- Keeps up to three 2 mm sensor leads in an open channel along the side of an aluminium robot part.
- Datum: an M3 thread in that side.
- Channel: 4.5 mm wide and 8 mm deep, its middle 7 mm in front of the thread.
- The part's rear edge lies 10 mm or more behind the thread; nothing may overhang it.
- Other units bolt flat onto the same side, so nothing may stand above it. A pocket up to 3.2 mm deep can be milled to suit the clip.
- Must come off with one tool to change a lead. Weld spatter, 10 to 50 °C.
- 1,600 a year.

A flat plate is enough, because the channel already holds the leads from three sides. I laser-cut it from 2.66 mm 304 sheet, which stands spatter, and tumble the edges so that they don't nick a lead. At 1,600 a year that saves a press tool.

It is 12 mm wide and 25 mm long. It runs from 10 mm behind the screw to 15 mm in front of it, nearly 6 mm past the channel's far side, so it bears on both banks. The two front corners have a 3 mm radius, which an end mill can match in the pocket.

One countersunk M3 holds it, in a 3.4 mm hole sunk to 6.8 mm, so the head stays within the sheet. In a pocket 3.2 mm deep the clip lies half a millimetre below the side. The pocket's walls keep it from turning on its single screw.

The part in FreeCAD (millimetres):

```python
"""Cable clip."""

import FreeCAD as App
import Part
from FreeCAD import Vector

CLIP_W, CLIP_L, CLIP_T, CLIP_R, CLIP_SCREW = 12, 25, 2.66, 3, 10
CLIP_HOLE = 3.4
CLIP_SINK = 6.8

y_min = CLIP_SCREW - CLIP_L
clip = Part.makeBox(CLIP_W, CLIP_L, CLIP_T, Vector(-CLIP_W / 2, y_min, 0))
corners = [
    e for e in clip.Edges
    if e.BoundBox.ZLength > CLIP_T / 2 and abs(e.CenterOfMass.y - y_min) < 0.01
]
clip = clip.makeFillet(CLIP_R, corners)

# 90 degree countersink: the cone is as deep as its radius
hole = Part.makeCylinder(CLIP_HOLE / 2, CLIP_T)
sink = Part.makeCone(0, CLIP_SINK / 2, CLIP_SINK / 2, Vector(0, 0, CLIP_T - CLIP_SINK / 2))
clip = clip.cut(hole).cut(sink)

result = clip
Part.show(result)
```
